Loose pivot pins in an aluminium gripper head need something at each end to stop them creeping out.
- Seat: a reamed hole, 4.5 H7 and 2.8 mm deep, at each end of the pin's 4.02 mm hole. The seat's mouth is countersunk to 4.7 mm. Below the seat a 4.2 mm drilling runs on to 3.4 mm from the head's face.
- The pin is 4 mm across and weighs 2.4 g. It should keep about 0.2 mm of float at each end, so nothing may reach deeper than the seat.
- The outer end must lie flush with the head's face.
- Load: only the pin's weight and the shaking of a gripper that stops hard several times a minute.
- Surroundings: grease and fine glass dust, room temperature.
- It is fitted from outside, with no glue.
- Four are used in each gripper, 1,600 a year.

Only a few grams push on this plug, so it can be soft and hold by its own squeeze. Acetal resists grease and springs back after it is pressed in. At 1,600 a year it is turned from rod and parted off, because a mould would not pay.

The length equals the seat's 2.8 mm, so a plug that is flush outside keeps the pin's float inside. The seat gives it no firm stop: its inner end is 4.2 mm across, as wide as the drilling below, and only the last barb's taper meets the step. So it is pressed in with a flat punch wider than the 4.7 mm mouth, which stops on the head's face. A 0.8 mm head closes the mouth. Behind it two barbs, each with a 0.2 mm land, taper toward the pin, so they slide in easily and bite when pushed back.

Head and barbs are 4.58 mm across, 0.08 mm over the seat. That is a squeeze of 0.08/4.5 = 1.8 %, which acetal takes. Between them the body drops to 4.2 mm, which gives the squeezed material somewhere to go.

The model, in FreeCAD:

```python
"""Pin plug. A flush head, and barbs that bite in its seat."""

import FreeCAD as App
import Part
from FreeCAD import Vector

BODY_T = 30
PIN_L = 24
PIN_FLOAT = 0.2
PLUG_D, PLUG_L, PLUG_TIGHT = 4.5, (BODY_T - PIN_L) / 2 - PIN_FLOAT, 0.08
PLUG_HEAD_L, PLUG_BARBS, PLUG_ROOT_D, PLUG_GROOVE_W, PLUG_LAND = 0.8, 2, 4.2, 0.5, 0.2
PLUG_PITCH = (PLUG_L - PLUG_HEAD_L) / PLUG_BARBS


def turned(corners):
    """A half section (radius, z) to revolve about z."""
    points = [Vector(x, 0, z) for x, z in corners]
    return Part.Face(Part.makePolygon(points + points[:1]))


r, root = (PLUG_D + PLUG_TIGHT) / 2, PLUG_ROOT_D / 2
barb = [(root, 0), (root, PLUG_GROOVE_W), (r, PLUG_GROOVE_W), (r, PLUG_GROOVE_W + PLUG_LAND)]
barbs = [(x, -PLUG_HEAD_L - k * PLUG_PITCH - z) for k in range(PLUG_BARBS) for x, z in barb]
profile = turned([(0, 0), (r, 0), (r, -PLUG_HEAD_L), *barbs, (root, -PLUG_L), (0, -PLUG_L)])
plug = profile.revolve(Vector(0, 0, 0), Vector(0, 0, 1), 360)

result = plug
Part.show(result)
```
